Connect a mecanum wheel to its gearbox shaft. Distances run outward from the large end of the shaft's taper.

- Shaft: 1:10 taper, 25.02 mm at zero, 34 mm long. A 6 mm key, 22 mm long, is centred at 18 mm; its top is 14 mm from the axis. Beyond the taper a nut with a 30 mm washer pulls the hub on.
- Wheel: its 4 mm inner plate must lie at 7 mm. The plate has a 96 mm bore and six holes for M6 on a 114 mm circle. A spacer behind it has the same bore and is 134 mm outside. Long M6 bolts or studs come through from the far side.
- The gearbox ends 2 mm behind zero.
- Loads: 3.4 kN across the axle at 57.5 mm, 100 N m of torque, and side thrust.
- The wheel must run true after refitting.
- 400 a year.

Only 7 mm lies between the taper's large end and the wheel plate, with the gearbox just behind, so the hub starts as a 7 mm disc. At 134 mm it backs the plate as far out as the spacer does, and its full thickness is tapped M6 in six places.

A 95.8 mm pilot, 6 mm long, passes through the plate and 2 mm into the spacer. It centres the wheel, so the bolts only have to clamp.

The taper needs length to hold the wheel straight, and the open middle of the wheel has room for it. A 45 mm boss therefore runs on to 35 mm, 1 mm past the shaft's taper, where the washer bears on the hub alone. Over the keyway the boss still has 8 mm of wall.

The bore is a true 1:10, from 25.02 mm at zero to 21.52 mm at 35 mm, and its two end chamfers are cut into that cone. With the whole fall of 3.5 mm in diameter between the chamfers, in 34 mm instead of 35, it would be 1:9.7. On a true 1:10 shaft the hub would then grip only at the taper's small end, stop about 0.5 mm too far out and have 0.05 mm of play all round at the large end. The shaft's designer is asked for a true 1:10 too: the shaft's taper reaches 21.62 mm at 33.5 mm, where the end chamfer begins, instead of at 34 mm. Left so, it would be 0.05 mm loose in diameter at the small end of this hub.

C45 suits the tapped threads and the broached keyway. The hub is turned in two set-ups, broached, drilled and tapped in a jig, and blackened.

CAD program (CadQuery, mm):

```python
"""Wheel hub. z runs outward from the face of the vehicle's side plate; the large end of the taper, the brief's zero, is at z = 77."""

import cadquery as cq

TRACK = 705
HALF_W = 218                                    # outside of the side plates
LEAD_IN = 0.5
WHEEL_GAP = 93
PLATE_T = 4
WHEEL_HOLE_D = 96
WHEEL_BOLTS, WHEEL_BOLT_R, SPACER_D = 6, 57, 134
WHEEL_W = TRACK / 2 - HALF_W                    # middle of the wheel, from the side plate's face
PRESS = 0.02
TAPER_FROM = 77
TAPER_D = 25 + PRESS
TAPER = 0.1
HUB_KEY = (6, 6, 22, 8, 95)
KEY_ROOM = 0.3
HUB_D, HUB_PILOT_L, HUB_END = 45, 6, 112
HUB_FACE = WHEEL_W - WHEEL_GAP / 2 - PLATE_T


def keyway_reach(key):
    return key[3] + key[1] + KEY_ROOM


def keyway(key, z0, z1):
    """A broached keyway through a hub, on its +x side."""
    return (
        cq.Workplane("XY", origin=(0, 0, z0))
        .box(keyway_reach(key), key[0], z1 - z0, centered=(False, True, False))
    )


spacer_r = SPACER_D / 2
pilot_r = (WHEEL_HOLE_D - 0.2) / 2
pilot_end = HUB_FACE + HUB_PILOT_L
hub_r = HUB_D / 2
bore_r0 = TAPER_D / 2
bore_r1 = (TAPER_D - TAPER * (HUB_END - TAPER_FROM)) / 2
lean = TAPER / 2 * LEAD_IN                      # chamfers are cut into a taper, and do not steepen it

outside = [
    (spacer_r - LEAD_IN, TAPER_FROM),
    (spacer_r, TAPER_FROM + LEAD_IN),
    (spacer_r, HUB_FACE - LEAD_IN),
    (spacer_r - LEAD_IN, HUB_FACE),
    (pilot_r, HUB_FACE),
    (pilot_r, pilot_end - LEAD_IN),
    (pilot_r - LEAD_IN, pilot_end),
    (hub_r, pilot_end),
    (hub_r, HUB_END - LEAD_IN),
    (hub_r - LEAD_IN, HUB_END),
]
bore = [
    (bore_r1 + LEAD_IN, HUB_END),
    (bore_r1 + lean, HUB_END - LEAD_IN),
    (bore_r0 - lean, TAPER_FROM + LEAD_IN),
    (bore_r0 + LEAD_IN, TAPER_FROM),
]

bolt_holes = (
    cq.Workplane("XY", origin=(0, 0, TAPER_FROM))
    .polarArray(WHEEL_BOLT_R, 0, 360, WHEEL_BOLTS)
    .circle(6 / 2)
    .extrude(HUB_FACE - TAPER_FROM)
)

hub = (
    cq.Workplane("XZ")
    .polyline(outside + bore)
    .close()
    .revolve(360, (0, 0), (0, 1))
    .cut(keyway(HUB_KEY, TAPER_FROM, HUB_END))
    .cut(bolt_holes)
)

result = hub
```
